Each axis of a robot is zeroed by a small sprung pin that a probe pushes into a notch. The part wanted here guides that pin and takes the probe. Heights are from its seat on the casting.

- It is held in an M10 x 1 thread below the seat, in a spot face only 20 mm wide.
- The probe screws on above, with an M14 x 1 thread.
- Pin: 3.96 mm across, moves 4 mm down, and stands 26 mm high at rest. The probe must be able to push it the full 4 mm.
- Return spring: 5.6 mm outside, standing on the seat's level and 17 mm long at rest.
- Clips on the pin, 7 mm across: one on top of the spring, one that stops the return at −10.
- Bare metal in a workshop, without rust.
- 6,000 a year.

At 6,000 a year this is a job for the lathe, from free-cutting stainless 303, passivated. It needs no coat on its threads or in its bore.

Below the seat is a 10 mm long M10 x 1 stud with a 4 mm bore. That guides the pin with 0.04 mm of play, and its end face is the stop for the lower clip. An 18 mm collar, 10 mm high, sits on the casting inside the spot face. Above it the M14 x 1 thread runs up to 22 mm, so the resting pin stands 4 mm proud, exactly its stroke.

The inside has two steps. A 6 mm bore from the seat's level holds the spring upright on the step to the 4 mm bore. From 12 mm up it widens to 8 mm for the upper clip, which sinks from 17 to 13 mm and so never touches bottom. Behind both threads' undercuts 2.2 mm of wall is left.

CAD program (build123d, mm):

```python
"""Gauge cartridge."""

import math
from functools import cache
from build123d import *

LEAD_IN = 0.6
PITCH = {3: 0.5, 4: 0.7, 5: 0.8, 6: 1, 8: 1.25, 10: 1, 12: 1.75, 14: 1, 16: 2, 20: 1.5}  # M10, M14 and M20 are the fine threads of plugs, gauges and sockets
TAP_DRILL = {3: 2.5, 4: 3.3, 5: 4.2, 6: 5, 8: 6.8, 10: 9, 12: 10.2, 16: 14, 20: 18.5}
DRILL_POINT = 140
GAUGE_THREAD = 10
GAUGE_STUD = 10
PROBE_THREAD = 14
GAUGE_BORE = 4
NOTCH_PILOT = 2


def front(x=0, y=0, z=0):
    return Plane((x, y, z), (0, 1, 0), (1, 0, 0))


def turned(profile, plane=Plane.XY):
    """A solid of revolution about the plane's normal, from (diameter, height) corners."""
    return Solid.revolve(plane * Face(Wire.make_polygon([(d / 2, 0, z) for d, z in profile])), 360, Axis(plane.origin, plane.z_dir))


def ring(bore, outside, low, high, plane=Plane.XY):
    return turned([(bore, low), (outside, low), (outside, high), (bore, high)], plane)


def egg(first, second, inset=0):
    """Two circles (x, radius) on the x axis and their tangents."""
    (x0, r0), (x1, r1) = sorted((x, r - inset) for x, r in (first, second))
    sin = (r0 - r1) / (x1 - x0)
    cos = math.sqrt(1 - sin * sin)
    a, b, c, d = (x0 + r0 * sin, -r0 * cos), (x1 + r1 * sin, -r1 * cos), (x1 + r1 * sin, r1 * cos), (x0 + r0 * sin, r0 * cos)
    return Face(Wire([Edge.make_line(a, b), Edge.make_three_point_arc(b, (x1 + r1, 0), c), Edge.make_line(c, d), Edge.make_three_point_arc(d, (x0 - r0, 0), a)]))


def pilot_depth(cut):
    return cut.depth + (3 * PITCH[cut.d] if cut.kind == "tap" else 1)


def pilot_d(cut):
    return TAP_DRILL[cut.d] if cut.kind == "tap" else cut.d - (0.2 if cut.d < 13 else 0.5)


def cutter(cut):
    d, depth = cut.d, cut.depth
    if cut.kind == "window":
        outline = Face(Wire.make_rect(*d))
        return Solid.extrude(outline.fillet_2d(cut.rough, outline.vertices()), (0, 0, -depth))
    if isinstance(d, tuple):
        return Solid.make_box(*d, depth, Plane((-d[0] / 2, -d[1] / 2, 0)))
    if cut.kind in ("face", "spot"):
        return ring(0, d, 0, depth)
    if cut.kind == "seat":
        return turned([(0, 0), (d + 2 * LEAD_IN, 0), (d, -LEAD_IN), (d, -depth), (0, -depth)])
    if cut.kind == "spigot":
        return turned([(d - 2 * LEAD_IN, 0), (cut.rough, 0), (cut.rough, -depth), (d, -depth), (d, -LEAD_IN)])
    if cut.kind == "groove":
        return ring(d - cut.rough, d + cut.rough, -depth, 0)
    if cut.kind == "slot":
        return Solid.extrude(egg((-cut.rough / 2, d / 2), (cut.rough / 2, d / 2)), (0, 0, -depth))
    if cut.kind == "notch":
        return turned([(0, 0), (d, 0), (NOTCH_PILOT, (NOTCH_PILOT - d) / 2), (NOTCH_PILOT, -depth), (0, -depth - 0.6)])
    if cut.kind == "dowel":
        return turned([(0, 0), (d, 0), (d, -depth), (pilot_d(cut), -depth), (0, -depth - 0.3 * pilot_d(cut))])
    if cut.kind in ("drill", "recess") or cut.thru:
        return ring(0, d, -depth, 0)
    core, deep = pilot_d(cut), pilot_depth(cut)
    return turned([(0, 0), (d, 0), (d, -depth), (core, -depth), (core, -deep), (0, -deep - core / 2 / math.tan(math.radians(DRILL_POINT / 2)))])


def places(cut, lift=0, frame=Location()):
    return [frame * cut.face.location * Pos(x, y, lift) for x, y in cut.spots]


def machine(cuts):
    """Takes the listed features off the part that is being built."""
    for cut in cuts.values():
        add([place * cutter(cut) for place in places(cut)], mode=Mode.SUBTRACT)


def stud(m, length):
    """Corners of a threaded stud below z = 0, with its chamfer and relief."""
    root = m - 1.6 * PITCH[m]
    return [(root, -length), (m, 0.8 * PITCH[m] - length), (m, -3.15), (root, -3.15), (root, 0)]


def lathe_part(outside, inside=(), cuts=None, keys=()):
    """A turned piece: outside and inside corners (diameter, z) from the bottom up, then its holes, and keyseats (diameter, z, key) toward +x."""
    with BuildPart() as part:
        with BuildSketch(Plane.XZ):
            Polygon(*[(d / 2, z) for d, z in [*outside, *(inside[::-1] or [(0, outside[-1][1]), (0, outside[0][1])])]], align=None)
        revolve(axis=Axis.Z)
        machine(cuts or {})
        for d, z, size in keys:
            with BuildSketch(front(d / 2, 0, z)):
                SlotOverall(size.length, size.b, rotation=90)
            extrude(amount=-size.depth, mode=Mode.SUBTRACT)
    return part.part


GAUGE = dict(outside=[*stud(GAUGE_THREAD, GAUGE_STUD), (18, 0), (18, 10), *[(d, 10 - z) for d, z in stud(PROBE_THREAD, 12)[::-1]]],
             inside=[(GAUGE_BORE, -GAUGE_STUD), (GAUGE_BORE, 0), (6, 0), (6, 12), (8, 12), (8, 22)])


@cache
def make_gauge_cartridge():
    """Guides the sprung pin; the probe is screwed onto its upper thread."""
    return lathe_part(**GAUGE)


result = make_gauge_cartridge()
```
